A small camera pod tilts between two cheeks. One of its pivots must also let the camera's wires out; that's yours. All distances run along the tilt axis from the pod's middle.

The pod's wall spans 23 to 28.5. From inside it has a pocket down to 25, 16.5 round with flats 13.5 apart, then a 12.1 hole outward. In the cheek sit a lip seal for a 12 shaft, from 31.2 to 34.2, and a 6800 bearing (10 x 19 x 5) from 34.5 to 39.5.

The pivot has to go in, and come out again, through the open pod. Once the pod is shut, two tines on its back reach behind the pivot's head, 5 to 10 to either side of the axis, with their faces at 22.9. Wires are threaded first, then a slit silicone bush, 8.3 outside and 5 long, is pressed in round them from the pod's side.

The pod weighs about 0.1 kg and swings 180° in dirty water; neither pod nor cheek may leak. 100 a year.

Three times the pod's weight is only 3 N, so the wires and seals set the sizes here, not strength. The pivot is turned from stainless 303, because the lip seal runs directly on it in dirty water.

The bore is 7.5 mm, which squeezes the 8.3 mm bush by 0.8 mm. It leaves a wall of 1.2 mm under the 9.99 mm bearing journal. Both mouths are chamfered so that they don't cut the wires.

A head 16 mm across and 2 mm thick lies in the pod's pocket, flush with the inner wall. Its flats, 13 mm apart, make it turn with the pod, and it can't pass outward. The tines on the pod's back, 0.1 mm behind it, keep it from sliding inward.

The neck is 12 mm for the seal. A groove in it, 2 mm wide with a 9.7 mm floor, takes an O-ring of 1.5 mm cord. In the 12.1 mm hole that leaves 1.2 mm, a fifth of squeeze. The shoulder ends at 34.35 mm, 0.15 mm short of the bearing, so that the pod isn't jammed between the cheeks.

The part in build123d (millimetres):

```python
"""Cable trunnion."""

from build123d import *

TILT_SEAL = (12, 19, 3)
TILT_BEARING_AT = 34.5
TRUNNION_FROM, TRUNNION_NECK, TRUNNION_D, TRUNNION_HEAD_D, TRUNNION_FLATS = 23, 25, 9.99, 16, 13
TRUNNION_GROOVE, TRUNNION_GROOVE_AT, TRUNNION_BORE = (9.7, 2), 25.7, 7.5
CABLE_TRUNNION_TO = 41.5
END_FLOAT = 0.15
DOWN = (Align.CENTER, Align.CENTER, Align.MAX)
FLIP = Rot(180, 0, 0)


def bores(places, d, depth, lead=0):
    """Flat-bottomed holes down from each place, with a lead-in."""
    with Locations(*places):
        Cylinder(d / 2, depth, align=DOWN, mode=Mode.SUBTRACT)
        if lead:
            Cone(d / 2, d / 2 + lead, lead, align=DOWN, mode=Mode.SUBTRACT)


def turned(*outline, mode=Mode.ADD):
    """Revolves an outline of (diameter, z) about z."""
    with BuildSketch(Plane.XZ) as half:
        Polygon(*[(d / 2, z) for d, z in outline], align=None)
    revolve(half.sketch, Axis.Z, mode=mode)


def groove(floor_d, width, z, outside=40):
    """A groove round z, from z upward."""
    with BuildSketch(Plane.XY.offset(z)) as band:
        Circle(outside / 2)
        Circle(floor_d / 2, mode=Mode.SUBTRACT)
    extrude(band.sketch, width, mode=Mode.SUBTRACT)


def trunnion_outline(start, end):
    neck, shoulder = TILT_SEAL[0], TILT_BEARING_AT - END_FLOAT
    return [(TRUNNION_D - 0.6, end), (TRUNNION_D, end - 0.3), (TRUNNION_D, shoulder), (neck - 0.6, shoulder), (neck, shoulder - 0.7),
            (neck, TRUNNION_NECK), (TRUNNION_HEAD_D, TRUNNION_NECK), (TRUNNION_HEAD_D, start)]


def trunnion(start, end):
    turned(*trunnion_outline(start, end), (0, start), (0, end))
    groove(*TRUNNION_GROOVE, TRUNNION_GROOVE_AT)
    Box(2 * TRUNNION_HEAD_D, TRUNNION_FLATS, 2 * end + 2, mode=Mode.INTERSECT)


with BuildPart() as piece:
    trunnion(TRUNNION_FROM, CABLE_TRUNNION_TO)
    bores([(0, 0, CABLE_TRUNNION_TO), Pos(0, 0, TRUNNION_FROM) * FLIP], TRUNNION_BORE, CABLE_TRUNNION_TO - TRUNNION_FROM, 0.4)

result = piece.part
```
